Floor plate of a filter press, carrying two shuttles and, on its left wing, a dispenser. Datum in mm: press centreline x 0, front y 0.

- Frame of 15 mm bars below: x ±126 to y 381, wing to x -392, y 197. Uprights, 20 thick, stand on the side bars behind y 245.
- Rails, 20 wide: x ±63, ±91; screws at y 55, 205, 355. The inner pair brings down 2,590 N at y 320, near a rib at y 329.
- Yoke arms, 2 x 24.2, pass through at x ±79, travelling 210 about y 190.
- Shuttle drives: x ±19, y 51, 76, 354.
- Dispenser pillars: x -371.5, -139.5, y 19, 175; lug: (-255.5, 27).
- Circuit board standoffs, M3, pressed into 4.2 holes: 100 x 65 about (-262, 85).
- Front feet: (92, 42), (-345, 45).
- Drain cup, Ø16: (-40, 350). Cable bush, 20: (-170, 120).

Water and ethanol spill on it. 40 a year.

The deck has to place the shuttles and the dispenser on the base, but it need not carry the clamp force far. The rib lies 9 mm behind the middle of that load and takes most of it. So 4 mm plate will do, and it still gives the rail screws eight turns of M3 thread (4 / 0.5).

I laser-cut it in one piece from 6061-T6, cut the threads and countersinks, and anodise it. Behind y = 245 it is 20 mm narrower on each side, so the uprights bolt straight onto the side bars with no plate between.

The yoke slots are 4 mm wide and 242.2 mm long. That leaves 1 mm on each side of an arm and 4 mm beyond each end of its travel.

The screws to the frame and front feet are countersunk. The right foot's screw lies under a rail, which a raised head would lift. Holes of 16.3 and 20 mm take the drain cup and the cable bush.

CAD program (OpenSCAD, mm):

```openscad
// Deck.

$fn = 96;
eps = 0.01;

BOTH = [1, -1];
CLEAR = [[3, 3.4], [4, 4.5], [16, 16.3]];
STANDOFF_HOLE = 4.2;
SHEET = 1.5;
STRAP = 2;
HALF = 126;
BACK = 381;
WING_X = -392;
WING_Y = 197;
CORNER = 5;
RIM_T = 15;
DECK_T = 4;
RIM_X = HALF - RIM_T / 2;
LEGS = [[92, 42], [-345, 45]];
DUCT_D = 20;
LINK_HOLE = [-170, 120];
PRESS_Y = 320;
TRAVEL = 210;
INNER_RAIL = 63;
OUTER_RAIL = 91;
RAIL_Y = 33;
RAIL_SCREWS = [22, 172, 322];
SLED_L = 38;
CAP_L = 10;
SLED_SCREW = [8, 15];
PEG_D = 5.5;
PEG_PLAY = 0.3;
DRIVE_HALF = (TRAVEL + SLED_L) / 2 + CAP_L;
BRACKET_T = 10;
BRACKET_SCREW = 19;
BRACKET_Y = DRIVE_HALF + BRACKET_T / 2;
YOKE_Y = -25;
YOKE_W = 2 * SLED_SCREW[1] - PEG_D - PEG_PLAY;
LOWER_DRIVE_Y = PRESS_Y - TRAVEL / 2;
UPPER_DRIVE_Y = LOWER_DRIVE_Y + YOKE_Y;
RIB_Y = UPPER_DRIVE_Y + BRACKET_Y;
HANGER_Y = UPPER_DRIVE_Y - BRACKET_Y;
BAR_X = 80;
TRAY_Y = 21;
DRAIN = [-40, 329];
UPRIGHT_T = 20;
TOE_Y = 245;
BOARD_HOLE = [50, 32.5];
BOX_X = -255.5;
BOX_Y = 97;
BOX_L = 255;
BOX_W = 179;
PILLAR = 20;
PILLARS = [BOX_L / 2 - SHEET - PILLAR / 2, BOX_W / 2 - SHEET - PILLAR / 2];

function clear(m) = lookup(m, CLEAR);

function four(x, y) = [for (i = BOTH, j = BOTH) [i * x, j * y]];

function shifted(points, by) = [for (p = points) p + by];

module drill(points, d) {
    for (p = points)
        translate([p[0], p[1], -eps])
            cylinder(h = DECK_T + 2 * eps, d = d);
}

module countersink(points, m) {
    drill(points, clear(m));
    // 45 degree cone, carried on past the top face
    for (p = points)
        translate([p[0], p[1], DECK_T - 0.62 * m])
            cylinder(h = 0.62 * m + eps, r1 = m / 2, r2 = 1.12 * m + eps);
}

module slot(length, width) {
    hull()
        for (s = BOTH)
            translate([0, s * (length - width) / 2])
                circle(d = width);
}

DECK_SCREWS = concat(
    [[112, 7.5], [-384.5, 50], [-384.5, 150]],
    [for (x = [-170, -330], y = [11, 189.5]) [x, y]],
    [for (s = BOTH, y = [26, 234]) [s * RIM_X, y]],
    [for (s = BOTH, y = [RIB_Y, 373.5]) [s * 42, y]]
);
RAILS = [for (x = [INNER_RAIL, OUTER_RAIL], s = BOTH) s * x];
RAIL_POINTS = [for (x = RAILS, y = RAIL_SCREWS) [x, RAIL_Y + y]];
RUNNER_POINTS = shifted(four(BRACKET_SCREW, BRACKET_Y), [0, LOWER_DRIVE_Y]);
HANGER_POINTS = [for (s = BOTH) [s * BRACKET_SCREW, HANGER_Y]];
PILLAR_POINTS = shifted(four(PILLARS[0], PILLARS[1]), [BOX_X, BOX_Y]);
LUG = [BOX_X, BOX_Y - BOX_W / 2 + SHEET];
LUG_SCREW = 18;
LUG_POINT = [LUG[0], LUG[1] + LUG_SCREW];
DISPENSER_BOARD = [-262, 85];

waist = HALF - UPRIGHT_T;

difference() {
    linear_extrude(DECK_T)
        polygon([
            [WING_X, CORNER], [WING_X + CORNER, 0], [HALF - CORNER, 0], [HALF, CORNER],
            [HALF, TOE_Y], [waist, TOE_Y], [waist, BACK], [-waist, BACK],
            [-waist, TOE_Y], [-HALF, TOE_Y], [-HALF, WING_Y], [WING_X, WING_Y]
        ]);

    // slots for the yoke
    for (s = BOTH)
        translate([s * (BAR_X - STRAP / 2), UPPER_DRIVE_Y, -eps])
            linear_extrude(DECK_T + 2 * eps)
                slot(TRAVEL + YOKE_W + 8, 4);

    countersink(DECK_SCREWS, 3);
    drill(RAIL_POINTS, 3);
    drill(concat(RUNNER_POINTS, HANGER_POINTS, PILLAR_POINTS, [LUG_POINT]), clear(4));
    drill(shifted(four(BOARD_HOLE[0], BOARD_HOLE[1]), DISPENSER_BOARD), STANDOFF_HOLE);
    drill([LINK_HOLE], DUCT_D);
    drill([[DRAIN[0], TRAY_Y + DRAIN[1]]], clear(16));
    countersink(LEGS, 4);
}
```
